We need a small hood on the front of a tunnel robot that hangs under a rail. It shades a laser scanner from drips and lamp glare, and holds a tag reader that looks up at the rail. 30 a year.

Datum: the floor of a recess in the robot's face, where it meets the recess's upright wall, at mid-width.
- Recess 70.6 mm wide; wall 3 mm thick, with 3.4 mm holes 24 mm to each side, 10 up, and an 8 mm cable hole in the middle, 13 up.
- Reader: 34 wide, 26 deep, 14 high, 20 g, potted; its middle 16 up, its lead toward the wall.
- Scanner: below the floor, reaching 42.5 mm forward of the wall.
- Rail: 49 mm up on the level. On a crest it comes down to 32 mm at 34 forward, and 27.5 at 63 forward.

Wet, salty air; no load but its own weight.

The rail sets the shape. On a crest it dips toward the front, so a full-height block as long as the shade would touch it. The hood is 30 mm high back to front for only 34 mm. From there its front slopes down to a lip 6 mm high, 63 mm from the wall, which overhangs the scanner by 20.5 mm. The top edge clears the rail by 2 mm.

PA12, sintered, then sealed and painted: 30 a year don't pay for a mould, and the pocket and slopes cost nothing extra. The reader is bonded into a pocket open to the wall, with 0.2 mm round it and 6.8 mm of plastic above, which radio passes through. The foot is 70 mm wide, for 0.3 mm a side in the recess. Two 2.2 mm holes, 10 deep, take tapping screws from behind the wall, so no screw shows or leaks at the front.

The part in FreeCAD (millimetres):

```python
"""Hood. Shades the scanner and holds the tag reader under the rail.

Drawn where it sits on the robot: the brief's datum is at (0, -255, 330), the front is toward -y and z is up.
"""

import FreeCAD as App
import Part
from FreeCAD import Vector

HOOD_Z, HOOD_TOP, HOOD_FRONT, HOOD_BACK, HOOD_X, HOOD_TIP_X = 330, 360, -318, -255, 35, 27
HOOD_SCREWS, READER_SIZE, READER_Z = [(-24, 340), (24, 340)], (34, 26, 14), 346
BACK = Vector(0, 1, 0)
SPARE = 5  # the loft runs past the back and is trimmed flat


def block(xs, ys, zs):
    return Part.makeBox(xs[1] - xs[0], ys[1] - ys[0], zs[1] - zs[0], Vector(xs[0], ys[0], zs[0]))


def drill(way, points, d, depth):
    return [Part.makeCylinder(d / 2, depth, p, way * -1) for p in points]


sections = []
for z, front, tip, root in ((HOOD_Z, HOOD_FRONT, HOOD_TIP_X, HOOD_X), (HOOD_Z + 6, HOOD_FRONT, HOOD_TIP_X, HOOD_X - 4), (HOOD_TOP, -289, HOOD_TIP_X - 2, HOOD_TIP_X + 2)):
    right = [(tip, front), (root, max(front + 8, -294)), (root, HOOD_BACK + SPARE)]
    points = right + [(-x, y) for x, y in right[::-1]]
    sections.append(Part.makePolygon([Vector(x, y, z) for x, y in points + points[:1]]))
hood = Part.makeLoft(sections, True, True)
hood = hood.cut(block((-HOOD_X - 5, HOOD_X + 5), (HOOD_BACK, HOOD_BACK + 2 * SPARE), (HOOD_Z - 5, HOOD_TOP + 5)))

top_sides = [e for e in hood.Edges if abs(e.CenterOfMass.z - HOOD_TOP) < 0.001 and abs(e.CenterOfMass.x) > 1]
hood = hood.makeFillet(4, top_sides)

wide, long, high = (v + 0.4 for v in READER_SIZE)
pocket = block((-wide / 2, wide / 2), (HOOD_BACK - long, HOOD_BACK), (READER_Z - high / 2, READER_Z + high / 2))
hood = hood.cut(pocket)
for hole in drill(BACK, [Vector(x, HOOD_BACK, z) for x, z in HOOD_SCREWS], 2.2, 10):
    hood = hood.cut(hole)

result = hood
Part.show(result)
```
